We need a hollow shaft that carries a motor's magnets outside and a roller screw's nut inside. It turns at up to about 850 rpm with 0.66 N m, and the nut pushes 3.3 kN either way.

Positions are along the axis. A 17 mm bore bearing sits from −38 to −26. The nut, 24 mm in diameter, occupies −24 to 3, and its 10 mm screw passes right through. Magnet ring and encoder ring, both 30 mm bore, fill −21 to 8.9 and are bonded on from the + end. A separate end piece closes the shaft: a 24 mm pilot from 3 to 4.5, and an M25 × 1 thread from there to 8.9. It has its own bearing and takes the thrust towards +.

The stator round it has a bore of 36.2 mm. Dry, warm surroundings; 120 a year.

Magnets, nut and bearing must run true to each other, so their seats are turned in one chucking from 303 stainless, which cuts cleanly.

The nut drops into a 24.04 mm bore and rests on a floor at −24. The bearing's shoulder is at −26 directly behind it, so thrust towards − passes through 2 mm of metal in compression. On the shoulder's 264 mm² it is 3,300 / 264 = 12.5 MPa. An 11 mm bore lets the screw through and leaves the journal a 3 mm wall.

Outside, the seat is 29.96 mm, which leaves a thin gap for adhesive. A collar of 33 mm from −25 to −21 locates the magnets and clears the stator's bore by 1.6 mm a side. The M25 × 1 thread at the mouth starts at 4.0, half a millimetre before the end piece's, so the end piece seats on the nut and not on the shaft.

CAD program (CadQuery, mm):

```python
"""Rotor shaft. Carries the magnets, and holds the screw's nut inside them."""

import cadquery as cq

LEAD_IN = 0.5
SEAT_PLAY = 0.01
MASTER_JOINT = 26
ROTOR_BEARING_BORE, ROTOR_BEARING_WIDTH = 17, 12  # 7203 B
STATOR_Z = -21
ROTOR_SEAT = 30
SCREW_BORE = 11
NUT_D, NUT_Z, NUT_LONG, NUT_PLAY, END_THREAD, END_PILOT = 24, -24, 27, 0.04, 25, 1.5
NUT_END = NUT_Z + NUT_LONG
BRAKE_LONG = 15
READER_THICK = 1.6
READER_GAP = 0.5
READER_Z = MASTER_JOINT - BRAKE_LONG - READER_THICK
ROTOR_TOP = READER_Z - READER_GAP

journal, end, seat = (ROTOR_BEARING_BORE - SEAT_PLAY) / 2, MASTER_JOINT + ROTOR_BEARING_WIDTH, (ROTOR_SEAT - 0.04) / 2
bore, thread = (NUT_D + NUT_PLAY) / 2, NUT_END + END_PILOT - 0.5

# The half section of the turned piece, through points (radius, z).
half_section = [
    (SCREW_BORE / 2, -end),
    (journal - LEAD_IN, -end),
    (journal, -end + LEAD_IN),
    (journal, -MASTER_JOINT),
    (journal + 4, -MASTER_JOINT),
    (seat + 1.5, 1 - MASTER_JOINT),
    (seat + 1.5, STATOR_Z),
    (seat, STATOR_Z),
    (seat, ROTOR_TOP - LEAD_IN),
    (seat - LEAD_IN, ROTOR_TOP),
    (END_THREAD / 2, ROTOR_TOP),
    (END_THREAD / 2, thread),
    (bore, thread),
    (bore, NUT_Z),
    (SCREW_BORE / 2, NUT_Z),
]
shaft = cq.Workplane("XZ").polyline(half_section).close().revolve(360, (0, 0), (0, 1))

result = shaft
```
